The loading door of a wafer grinder is a 2 mm aluminium sheet with a 500 x 250 mm window, and its wet back needs a seat that holds the pane without any screw showing in front. Taking the window's centre as datum, the seat surrounds a polycarbonate pane of 540 x 290 x 5 mm with 8 mm corner radii, which lies on a 1.5 mm foam gasket to be squeezed to 1 mm, and it takes a 2 mm clamp frame on six M4 screws at x = 0 and ±278.5, y = ±153.5 mm. Two handle screws with Ø9.5 mm heads stand 169.5 mm below the centre, 60 mm to either side; the door is lifted by hand, so weight counts, and we need 40 seats a year.

The pane has to be clamped from behind, but the door's 2 mm sheet would give an M4 screw less than three pitches of thread. I weld a ring of 6 mm plate to it, in aluminium like the door, laser-cut and then tapped.

The thickness is pane plus squeezed gasket, 5 + 1 mm. The clamp frame therefore meets the ring just as the gasket reaches 1 mm, and can't crush it further. The opening is 541 x 291 mm, which leaves the pane 0.5 mm all round and still centres it.

The ring is 16 mm wide, so 6 mm of metal stays on each side of an M4 hole. Outside it measures 573 x 323 mm, and its lower edge passes about 3 mm above the handle screws' heads. The threads go right through, as the door's sheet covers them in front.

The part in OpenSCAD (millimetres):

```openscad
// Door pane seat.

$fn = 96;

eps = 0.01;

PANE_LAP = 20;
SEAT_T = 6;
SEAT_W = 16;
SEAT_OUT = PANE_LAP + 0.5 + SEAT_W;
DOOR_WINDOW = [500, 250];
TAP = 4;  // M4

function row(pitch, count, about = 0) =
    [for (k = [0:1:count - 1]) about + pitch * (k - (count - 1) / 2)];

function pane_holes(w, h) =
    let (
        x = w / 2 + SEAT_OUT - SEAT_W / 2,
        y = h / 2 + SEAT_OUT - SEAT_W / 2,
        across = 1 + round(w / 220),
        up = 1 + round(h / 220),
        xs = row(2 * x / (across - 1), across),
        ys = row(2 * y / (up - 1), up)
    )
    concat(
        [for (px = xs, py = [-y, y]) [px, py]],
        // the corners are already in the rows above
        [for (px = [-x, x], k = [1:1:up - 2]) [px, ys[k]]]
    );

module rounded_rectangle(w, h, r) {
    offset(r = r)
        square([w - 2 * r, h - 2 * r], center = true);
}

module make_seat(w, h) {
    difference() {
        linear_extrude(height = SEAT_T)
            rounded_rectangle(w + 2 * SEAT_OUT, h + 2 * SEAT_OUT, 8);

        translate([0, 0, -eps])
            linear_extrude(height = SEAT_T + 2 * eps)
                rounded_rectangle(w + 2 * (SEAT_OUT - SEAT_W), h + 2 * (SEAT_OUT - SEAT_W), 9);

        for (p = pane_holes(w, h))
            translate([p[0], p[1], -eps])
                cylinder(d = TAP, h = SEAT_T + 2 * eps);
    }
}

make_seat(DOOR_WINDOW[0], DOOR_WINDOW[1]);
```
